Design the fixed tube that leads a robot's harness up through its turning waist, one per robot, 200 a year.

Datum z = 0 is the seat on the base's deck. The deck has an 80 mm bore, 26 deep below the seat. A fixed reducer part with a 92 mm bore stands on the same seat. From z 87 up, a gear with a 90 mm bore spins round the tube. A lip seal 80 × 100 × 10 runs on it from z 195 to 205, at up to 120 °/s, and keeps grease out of the harness. The turning housing ends at z 215 with an 84 mm hole.

Ten leads and hoses, lying within 52 mm, pass through and twist by ±165°. A plastic liner with a 69 mm shank, 12 long, goes into each mouth. The tube must not turn or creep upward.

The seal fixes the outside at 80 mm, and that leaves 5 mm all round to the spinning gear. The tube is turned from C45 precision tube; steel gives the lip a sound running surface and holds a press fit.

Its lower 24 mm are 0.09 mm over size and are pressed into the deck, which holds the tube against turning and lifting. A collar of 88 × 6 lands on the seat and sets the height. It clears the 92 mm bore by 2 mm a side.

The bore is 68 mm, a 6 mm wall, and stays as drawn between the liners. Only the mouths are bored, to 69 mm and 13 mm deep, so a 12 mm shank never bottoms. Short tapers lead from seat to bore.

The top ends at z 213, 8 mm past the seal and 2 mm below the housing's rim. Chamfers at both ends help the tube into the deck and the liners into the tube. The seal comes down over the top end with the housing: a chamfer of 1.5 mm at 45° would leave that end 77 mm across, and a lip for 80 mm needs 75.5 mm, or it may fold and let grease through. So the outside has a taper of 20° a side there, 6.2 mm long, down to 75.5 mm, which still ends 1.8 mm above the seal. The upper liner's flange is 78 mm across and would catch the lip, so that liner goes in after the housing, through its 84 mm hole, and comes out before it.

CAD program (FreeCAD, mm):

```python
"""Cable tube. The seat on the deck, z = 0 in the brief, lies at z = 190 here."""

import FreeCAD as App
import Part
from FreeCAD import Vector

LEAD = 1
PRESS = 0.09
DECK_Z, DECK_UNDER, DECK_RECESS = 196, 164, 6  # the deck that carries the waist reducer
TUBE_D = 80
TUBE_BORE = 68
TUBE_COLLAR = (88, 6)
TUBE_CHAMFER = 1.5
TUBE_TOP = 403
SEAL_TAPER = (75.5, 6.2)  # across the top end, and long: 20 degrees a side lead the seal's lip on; the upper liner goes in after the seal
LINER_SEAT = (69, 12)


def turned(*profile):
    """A body of revolution about z from corners (radius, z)."""
    points = [Vector(r, 0, z) for r, z in profile]
    section = Part.Face(Part.makePolygon(points + points[:1]))
    return section.revolve(Vector(0, 0, 0), Vector(0, 0, 1), 360)


TUBE_SEAT_Z = DECK_Z - DECK_RECESS
TUBE_LOW = DECK_UNDER + 2
SEAT_R = (TUBE_D + PRESS) / 2
COLLAR_R = TUBE_COLLAR[0] / 2
COLLAR_TOP = TUBE_SEAT_Z + TUBE_COLLAR[1]
LINER_R = LINER_SEAT[0] / 2

TUBE_PROFILE = [
    (SEAT_R - TUBE_CHAMFER, TUBE_LOW),
    (SEAT_R, TUBE_LOW + TUBE_CHAMFER),
    (SEAT_R, TUBE_SEAT_Z),
    (COLLAR_R - TUBE_CHAMFER, TUBE_SEAT_Z),
    (COLLAR_R, TUBE_SEAT_Z + TUBE_CHAMFER),
    (COLLAR_R, COLLAR_TOP - TUBE_CHAMFER),
    (COLLAR_R - TUBE_CHAMFER, COLLAR_TOP),
    (TUBE_D / 2, COLLAR_TOP),
    (TUBE_D / 2, TUBE_TOP - SEAL_TAPER[1]),
    (SEAL_TAPER[0] / 2, TUBE_TOP),  # in place of the top chamfer
    # upper liner seat
    (LINER_R + LEAD, TUBE_TOP),
    (LINER_R, TUBE_TOP - LEAD),
    (LINER_R, TUBE_TOP - LINER_SEAT[1] - 1),
    (TUBE_BORE / 2, TUBE_TOP - LINER_SEAT[1] - 2),
    # lower liner seat
    (TUBE_BORE / 2, TUBE_LOW + LINER_SEAT[1] + 2),
    (LINER_R, TUBE_LOW + LINER_SEAT[1] + 1),
    (LINER_R, TUBE_LOW + LEAD),
    (LINER_R + LEAD, TUBE_LOW),
]

result = turned(*TUBE_PROFILE)
Part.show(result)
```
